Body for a gas meter's head: the installer's wiring must not expose the main board. Outdoors, IP65, -20 to 45 °C; 3,000 a year.

Origin: where the vertical stem's axis meets the covers' axis; y rearward, z up, mm.
- Covers: M90 x 1.5, seated at y -26 and 50, O-rings 86 x 3.
- Adapter below: M27 x 1.5, shoulder at z -88; 21.9 pilot ending at z -43, O-ring at z -47.5; M4 lock screw at z -57.
- Main board at y -17, terminal board at y 42: 75 round, M3 screws at x ±31.5, z 8 and x ±27, z -18.5.
- Two heat pads behind the main board, 6 x 19 x 1.5, 3 W/mK, at x ±17, z -17.5.
- Grommet for the boards' link: 12 hole, 3 panel.
- Field cables, to the terminal board: two M20 x 1.5 entries. The gland projects 51; limit x ±120.
- Nameplate 28 x 31; M4 earth screw.

Two rooms back to back, with a 3 mm wall between them, let the installer open the rear one while the main board stays closed in. The body is die-cast in A380: at 3,000 a year, milling it from solid would turn most of the metal into chips. Threads and seats are machined from 0.6 mm of stock, and the outside is powder-coated.

- **Rooms:** 81 mm at the mouth, 79 mm at the wall. The taper is the casting's draft and leaves 2 to 3 mm round the 75 mm boards. The barrel is 4 to 5 mm thick.
- **Neck:** it opens into the front room, so the sensor leads reach the main board without crossing the wall.
- **Heat:** two ribs end 1.2 mm from the main board and squeeze the 1.5 mm pads by 20%. Each watt through one pad costs 0.0012 / (3 x 0.000114) = 3.5 K.
- **Entries:** their faces stand 57 mm from the stem's axis, so the gland ends at 108 mm, inside the limit.
- **Earth:** the screw's spot face stays free of paint, for contact.

CAD program (build123d, mm):

```python
"""Housing."""

from collections import namedtuple
from math import copysign
from build123d import *

Thread = namedtuple("Thread", "d pitch relief angle", defaults=[60])  # relief: width of the groove at its end
M20, M27, M90 = Thread(20, 1.5, 3), Thread(27, 1.5, 3), Thread(90, 1.5, 4)
EDGE = 0.5  # usual chamfer
UP, DOWN = (Align.CENTER, Align.CENTER, Align.MIN), (Align.CENTER, Align.CENTER, Align.MAX)
PILOT_D = 22
PILOT_L = 45
NECK_THREAD = 15
NECK_L, NECK_D, NECK_ROOT_D = 88, 36, 32.5
FRONT_Y, REAR_Y, RIM_D, RIM_T, RIM_ROOT, BARREL_D, ROOM_D, SPIGOT_L = -26, 50, 100, 2, 6, 89, 81, 16
WALL_Y, WALL_T, FLOOR_D, GROMMET_D, GROMMET_Z = 12, 3, 79, 12, 28  # dividing wall
POSTS, POST_D, POST_Y = [(side * x, z) for x, z in ((31.5, 8), (27, -18.5)) for side in (-1, 1)], 6.5, (-17, 42)
SINK_X = 17
SINK_Z = -5
SINK_W = 6
SINK_GAP = 1.2
ENTRY_SEAT = 20.9
ENTRY_X, ENTRY_Y, ENTRY_Z, ENTRY_D, ENTRY_ROOT_D, ENTRY_THREAD = 57, 28, 35, 29, 30.6, 12
PAD_X, PAD_W, PAD_BOTTOM, PAD_RIM = 56.5, 26, -17, 4.5
EARTH_X, EARTH_Z, EARTH_D = -50, -37, 9
LOCK_Y, LOCK_Z, LOCK_D = -20, -57, 11
DRAFT, STOCK, BEVEL = 1.5, 0.6, 1.2  # of the die castings, whose hidden corners are bevelled in place of rounded
PLATE_Z = 3
RIVET_Y = (PAD_W - PAD_RIM) / 2
RIVET_DEPTH = 6
POST_TAP = 7.5
EARTH_TAP = 10
COVER_RING = (86, 3)


def stud(thread, tip, shoulder, root=None):
    """Outline (diameter, z) of a male thread from its chamfered tip to its relief groove."""
    root, way = root or round(thread.d - 1.5 * thread.pitch, 1), copysign(1, shoulder - tip)
    end = shoulder - way * thread.relief
    return [(thread.d - 1.4 * thread.pitch, tip), (thread.d, tip + way * 0.7 * thread.pitch), (thread.d, end), (root, end), (root, shoulder)]


def section(outside, inside=None):
    """Half section between two outlines that run the same way; a third number rounds that corner."""
    points = outside + (inside or [(0, outside[0][1]), (0, outside[-1][1])])[::-1]
    with BuildSketch(Plane.XZ) as sketch:
        with BuildLine():
            Polyline(*dict.fromkeys((p[0] / 2, p[1]) for p in points), close=True)
        make_face()
        for d, z, radius in (p for p in points if len(p) == 3):
            fillet(sketch.vertices().sort_by_distance((d / 2, z))[0], radius)
    return sketch.sketch


ALONG_Y = Rot(-90, 0, 0)
ENDS = ((FRONT_Y, -1), (REAR_Y, 1))  # each cover's shoulder, and the way out
ENTRIES = [Plane((0, ENTRY_Y, ENTRY_Z), z_dir=(side, 0, 0)) for side in (-1, 1)]
ENTRY_BOSS = [(ENTRY_ROOT_D, 0), (ENTRY_D, ENTRY_X + STOCK - BEVEL), (ENTRY_D - 2 * BEVEL, ENTRY_X + STOCK)]
ENTRY_CORE = [(15.4, 0), (18, ENTRY_X + STOCK)]
NECK_SEAT = M27.d + 0.2
NECK_TAP, ENTRY_TAP, RUN_OUT = NECK_THREAD + 2.5, ENTRY_THREAD + 2.5, 3  # tapped depths, and the core hole beyond
NECK_CORE = [(24.6, -NECK_L - STOCK), (23.8, NECK_TAP - NECK_L), (21, NECK_TAP + 2 - NECK_L), (19.4, 8 - ROOM_D / 2)]
NECK_STEP, LEAD_IN_D = 34, 23.5  # the O-ring passes the lock screw's hole free, then enters at 30 degrees
NECK_BORE = [(M27.d - M27.pitch, 0), (M27.d - M27.pitch, NECK_STEP), (LEAD_IN_D, NECK_STEP), (PILOT_D, NECK_STEP + 1.3), (PILOT_D, PILOT_L + 1)]


def housing_rooms():
    """Both chambers, with the board posts and cooling ribs standing in them."""
    with BuildPart() as rooms:
        for (y, way), floor, top in zip(ENDS, (WALL_Y, WALL_Y + WALL_T), POST_Y):
            mouth = y + way * (SPIGOT_L + STOCK)
            wall = [(ROOM_D + 2 * BEVEL, mouth), (ROOM_D, mouth - way * BEVEL), (FLOOR_D, floor + way * BEVEL), (FLOOR_D - 2 * BEVEL, floor)]
            revolve(ALONG_Y * section(wall), Axis.Y)
            for x, z in POSTS:
                with BuildSketch(Plane((x, top, z), x_dir=(x, 0, z), z_dir=(0, way, 0))):
                    with Locations((5, 0)):
                        SlotCenterToCenter(10, POST_D)
                extrude(amount=-abs(top - floor), taper=-1, mode=Mode.SUBTRACT)
        with BuildSketch(Plane.XZ.offset(-POST_Y[0] - SINK_GAP)):
            with Locations(*((x, SINK_Z - ROOM_D / 4) for x in (-SINK_X, SINK_X))):
                SlotOverall(ROOM_D / 2, SINK_W, rotation=90)
        extrude(amount=POST_Y[0] + SINK_GAP - WALL_Y, taper=-1, mode=Mode.SUBTRACT)
    return rooms.part


def housing_outside():
    barrel = [[(M90.d + 2 * STOCK, y + way * (SPIGOT_L + STOCK)), (M90.d + 2, y + way * STOCK), (RIM_D, y + way * STOCK),
               (RIM_D, y - way * RIM_T), (BARREL_D, y - way * RIM_ROOT)] for y, way in ENDS]
    with BuildPart() as housing:
        for side in (-1, 1):  # side pads, cored down to the barrel
            face = Plane((side * PAD_X, ENTRY_Y, 0), x_dir=(0, side, 0), z_dir=(side, 0, 0))
            with BuildSketch(face):
                with Locations((0, (ENTRY_Z + PAD_BOTTOM) / 2)):
                    RectangleRounded(PAD_W, ENTRY_Z - PAD_BOTTOM, 3)
            extrude(amount=-35, taper=-DRAFT)
            with BuildSketch(face):
                with Locations((0, (ENTRY_Z + PAD_BOTTOM) / 2)):
                    RectangleRounded(PAD_W - 2 * PAD_RIM, ENTRY_Z - PAD_BOTTOM - 2 * PAD_RIM, 2)
            extrude(amount=-25, taper=DRAFT, mode=Mode.SUBTRACT)
        revolve(ALONG_Y * section(barrel[0] + barrel[1][::-1]), Axis.Y)
        for entry in ENTRIES:
            revolve(entry * section(ENTRY_BOSS), Axis(entry.origin, entry.z_dir))
        revolve(section([(NECK_D, -NECK_L - STOCK), (NECK_ROOT_D, -ROOM_D / 2)]))
        revolve(Pos(Z=LOCK_Z) * ALONG_Y * section([(LOCK_D, 0), (LOCK_D, LOCK_Y - 0.2), (2, LOCK_Y - STOCK)]), Axis((0, 0, LOCK_Z), (0, 1, 0)))
        with BuildSketch(Plane.YZ.offset(EARTH_X - STOCK)):
            with Locations((ENTRY_Y, EARTH_Z)):
                Circle(EARTH_D / 2)
        extrude(amount=38, taper=-1)
        with BuildSketch(Plane.YZ.offset(EARTH_X + 4)):  # web from the earth boss to the pad
            with Locations((ENTRY_Y, (EARTH_Z + PAD_BOTTOM) / 2)):
                Rectangle(3, PAD_BOTTOM - EARTH_Z)
        extrude(amount=25, taper=-DRAFT)
    return housing.part


def housing_casting():
    with BuildPart() as casting:
        add(housing_outside())
        add(housing_rooms(), mode=Mode.SUBTRACT)
        revolve(section(NECK_CORE), mode=Mode.SUBTRACT)
        for entry in ENTRIES:
            revolve(entry * section(ENTRY_CORE), Axis(entry.origin, entry.z_dir), mode=Mode.SUBTRACT)
    return casting.part


def housing_spigot(y, way):
    return stud(M90, y + way * SPIGOT_L, y, COVER_RING[0]) + [(RIM_D - 2 * EDGE, y), (RIM_D + 2 * EDGE, y - way * 2 * EDGE)]


neck = Plane.XY.offset(-NECK_L).reverse()
with BuildPart() as housing:
    add(housing_casting())
    for y, way in ENDS:
        tip, past = y + way * SPIGOT_L, y + way * (SPIGOT_L + 1)
        revolve(ALONG_Y * section([(0, tip), *housing_spigot(y, way), (RIM_D + 2 * EDGE, past), (0, past)]), Axis.Y, mode=Mode.SUBTRACT)
    for face, thread, depth, seat in ((neck, M27, NECK_TAP, NECK_SEAT), *((entry.offset(ENTRY_X), M20, ENTRY_TAP, ENTRY_SEAT) for entry in ENTRIES)):
        with Locations(face):  # faced, counterbored, chamfered and tapped
            Cylinder(NECK_D / 2 + 1, 1, align=UP, mode=Mode.SUBTRACT)
            CounterBoreHole(thread.d / 2, seat / 2, thread.relief, depth)
            CounterSinkHole((thread.d - thread.pitch) / 2, seat / 2 + EDGE, depth + RUN_OUT, 60)
    revolve(Pos(Z=-NECK_L) * section(NECK_BORE), mode=Mode.SUBTRACT)
    with Locations(Plane((0, LOCK_Y, LOCK_Z), z_dir=(0, -1, 0))):
        Cylinder(LOCK_D / 2 + EDGE, 1, align=UP, mode=Mode.SUBTRACT)
        Cylinder(2, -LOCK_Y, align=DOWN, mode=Mode.SUBTRACT)  # M4
    with Locations(Plane((EARTH_X, ENTRY_Y, EARTH_Z), z_dir=(-1, 0, 0))):
        Cylinder(EARTH_D / 2 + EDGE, 1, align=UP, mode=Mode.SUBTRACT)  # spot-faced, and kept free of paint
        Hole(2, EARTH_TAP)  # M4
    with Locations(*(Plane((x, y, z), z_dir=(0, y, 0)) for x, z in POSTS for y in POST_Y)):
        Hole(1.5, POST_TAP)  # M3
    with Locations(Pos(0, WALL_Y, GROMMET_Z) * ALONG_Y):
        Hole(GROMMET_D / 2, 2 * WALL_T)
    with Locations(*(Plane((PAD_X, ENTRY_Y + y, PLATE_Z), z_dir=(1, 0, 0)) for y in (-RIVET_Y, RIVET_Y))):
        Hole(1, RIVET_DEPTH)

result = housing.part
```
